At the back of a caulking gun's turning cartridge holder, this piece takes the cartridge's tail, 47 to 50 mm across, which is pushed in at a slant. It turns on a fixed 22 mm spigot, and inside it a 44 mm thrust washer bears on its floor and holds it back against a forward pull of 1,500 N. That pull comes from two steel strips, curved to 28 mm inside radius and each spanning 52° of the round, that are spot welded to its outside; measured from its rear face, they start 7.5 mm forward and their welds are at 12.5 mm. Building sites are wet, and 100,000 are made a year.

A round cup with a floor is a plain deep-drawing job: 1.5 mm S355, drawn, trimmed and pierced, then powder coated with the welded holder.

The strips set the outside at 56 mm. That leaves 53 mm inside, 3 mm more than the largest cartridge, which is what lets the tail enter at a slant. The wall is 21 mm deep, so the strips lap it by 13.5 mm and the welds keep 8.5 mm from the mouth. The outer corner radius is 5 mm, so the wall is straight before the strips begin.

The pull passes from the wall into the floor and onto the washer. Inside, the floor is flat out to 23 mm radius, and the washer reaches 22, so the washer stays clear of the corner. The middle of the wall is at 27.25 mm radius, so the pull bends the floor over the washer's edge with a lever of 5.25 mm. Spread evenly, that is 1,500 x 5.25 / (π x 44) = 57 N mm per mm of edge, and 57 / (1.5² / 6) = 152 MPa. But the strips bring the pull in at two places, which together span only 104° of the 360°. If only that much of the edge carried it, the stress would be 152 x 360 / 104 = 526 MPa, over S355's yield of 355 MPa. The wall spreads the pull further, but how far isn't worked out, so 1.5 mm sheet isn't yet shown to be enough. Before the drawing tools are made, a welded holder must be pulled with 1,500 N against its washer, and the floor must not stay bent. If it does, the sheet must be 2 mm, with the inside kept at 53 mm for the slanted tail: the lever is then 5.5 mm, and the same sum gives 310 MPa. The outside grows to 57 mm, which the strips and the holder's front end must follow, and the strips and the spigot become 0.5 mm longer. The shear at the washer's edge is only 1,500 / (π x 44 x 1.5) = 7 MPa. The 22.5 mm hole runs on the spigot with room for paint.

The model, in FreeCAD:

```python
"""Rear cup."""

import FreeCAD as App
import Part
from FreeCAD import Vector

CUP_D = 56
CUP_CORNER_R = 5
CUP_SHEET = 1.5
CUP_R = CUP_D / 2
CUP_DEPTH = 21
SWIVEL_HOLE_D = 22.5


def rounded_cylinder(radius, height, z, corner_r):
    cylinder = Part.makeCylinder(radius, height, Vector(0, 0, z))
    bottom = [e for e in cylinder.Edges if abs(e.CenterOfMass.z - z) < 1e-6]
    return cylinder.makeFillet(corner_r, bottom)


outer = rounded_cylinder(CUP_R, CUP_DEPTH, 0, CUP_CORNER_R)
# The cavity runs out past the open top
inner = rounded_cylinder(
    CUP_R - CUP_SHEET, CUP_DEPTH, CUP_SHEET, CUP_CORNER_R - CUP_SHEET
)
hole = Part.makeCylinder(SWIVEL_HOLE_D / 2, CUP_DEPTH, Vector(0, 0, -CUP_SHEET))

result = outer.cut(inner).cut(hole)
Part.show(result)
```
